Rain must not get past the front of a robot's camera. The camera is a round module in a 23 mm bore, and a metal plate screwed over the bore leaves a gap of 1.05 mm in front of the module's face.

From the bore's centre: the lens barrel, 8.7 mm across, passes through the gap into a 9 mm opening in the plate. Eight infrared emitters, each 2.9 mm across, do the same in four pairs. The pairs sit at 7.2 mm radius, 90° apart; the two emitters of a pair are 3.8 mm apart along the tangent, behind a common slot 3.2 mm wide. Water can enter at every one of these openings, and also from the plate's edge, since the plate lies metal to metal on the face round the bore with no seal between.

Four M2 screws outside the bore close the plate, so the sealing force must stay low. Expect -10 to 40 °C. Quantity: 100 a year.

There are nine leak paths within a 23 mm circle, too close together for separate rings. One disc over the whole face closes all nine. The joint under the plate is a tenth, and it ends at the disc's rim.

Solid rubber would not work here: the disc fills its space, and rubber has to bulge sideways when it is squeezed. Closed-cell foam gives way in its own volume. I take 1.5 mm sheet, which the 1.05 mm gap squeezes by 30 %, at a force that small screws can hold.

The disc is 23.4 mm across, 0.4 mm more than the bore, so its rim presses on the bore's wall and closes the tenth path. A disc of 22.6 mm would drop into the bore without catching, but it would leave 0.2 mm open all round, and rain that creeps under the plate could run through it past the module. The larger disc is tucked in by hand. The lens hole is 8.5 mm and the emitter holes are 2.7 mm, each 0.2 mm under what passes through, so the foam grips every barrel. The narrowest web, between the two emitters of a pair, is 1.1 mm. Laser cutting holds such webs, and it needs no die for 100 pieces a year.

The model, in CadQuery:

```python
"""Camera gasket. Covers the camera's whole front, presses on the bore's wall, and grips the lens barrel and each emitter"""

import cadquery as cq

CAMERA_GASKET = 1.5
LENS_D, EMITTER_AT, EMITTER_PITCH, EMITTER_SLOT = 9, 7.2, 3.8, 3.2
LENS_BARREL = LENS_D - 0.3
EMITTER_D = EMITTER_SLOT - 0.3
CAMERA_D = 23

result = (
    cq.Workplane("XY")
    .circle(CAMERA_D / 2 + 0.2)
    .circle(LENS_BARREL / 2 - 0.1)
    .rarray(2 * EMITTER_AT, EMITTER_PITCH, 2, 2)
    .circle(EMITTER_D / 2 - 0.1)
    .rarray(EMITTER_PITCH, 2 * EMITTER_AT, 2, 2)
    .circle(EMITTER_D / 2 - 0.1)
    .extrude(CAMERA_GASKET)
)
```
